A heater's flange is screwed up under the sheet floor of a control head. Steam from the bath must not pass between them to the wiring.

From the flange's centre:

- Flange: 61 x 19 mm with fully round ends, flat.
- Floor above it: a window of 40 x 13 mm with 3 mm corners, same centre and direction.
- Two bosses on the flange, 5.5 mm across, at 24.5 mm either way along its length. They touch the floor and hold the faces 1.3 mm apart. The screws pass down through the floor into them, with thread locker; their tapped holes run right through the flange.
- Up to about 100 °C, wet, for years.
- Fitted by hand, once.
- 2,000 a year.

The bosses fix the gap at 1.3 mm, so the material must seal by a set squeeze, not by screw force. Closed-cell silicone sponge, 2 mm thick, is pressed by 0.7 mm, or 35%. It is soft enough for a thin sheet floor and stands 100 °C steam.

The outside follows the flange and the inside follows the window. Separate holes for the bosses would leave webs of only about 1.5 mm beside the window, which tear in a steel-rule die. So a 5.9 mm slot joins both bosses to the window. What remains is one closed ring, at least 3 mm wide all round. It passes outside the bosses, so steam in the gap can't reach the floor's screw holes either. The ring can't close the tapped holes through the flange; the thread locker on the screws does that.

The model, in build123d:

```python
"""Heater gasket. Closed-cell silicone sponge between the heater's flange (HEATER_PLATE) and the floor.
x and y are measured from the middle of the head's floor: the flange's centre is at x = 34, y = 2, and its length runs along y.
z = 0 is the gasket's underside."""

from build123d import *

SHEATH_D = 6
HEATER_PLATE, HEATER_PLATE_AT, HEATER_WINDOW = (19, 61, 4), (34, 2), (13, 40)
HEATER_SCREWS = [(34, -22.5), (34, 26.5)]
HEATER_BOSS = 5.5
GASKET_T = 2

with BuildPart() as gasket:
    with BuildSketch():
        with Locations(HEATER_PLATE_AT):
            SlotOverall(HEATER_PLATE[1], HEATER_PLATE[0], rotation=90)
            RectangleRounded(*HEATER_WINDOW, SHEATH_D / 2, mode=Mode.SUBTRACT)
        SlotCenterPoint(HEATER_PLATE_AT, HEATER_SCREWS[0], HEATER_BOSS + 0.4, mode=Mode.SUBTRACT)
    extrude(amount=GASKET_T)

result = gasket.part
```
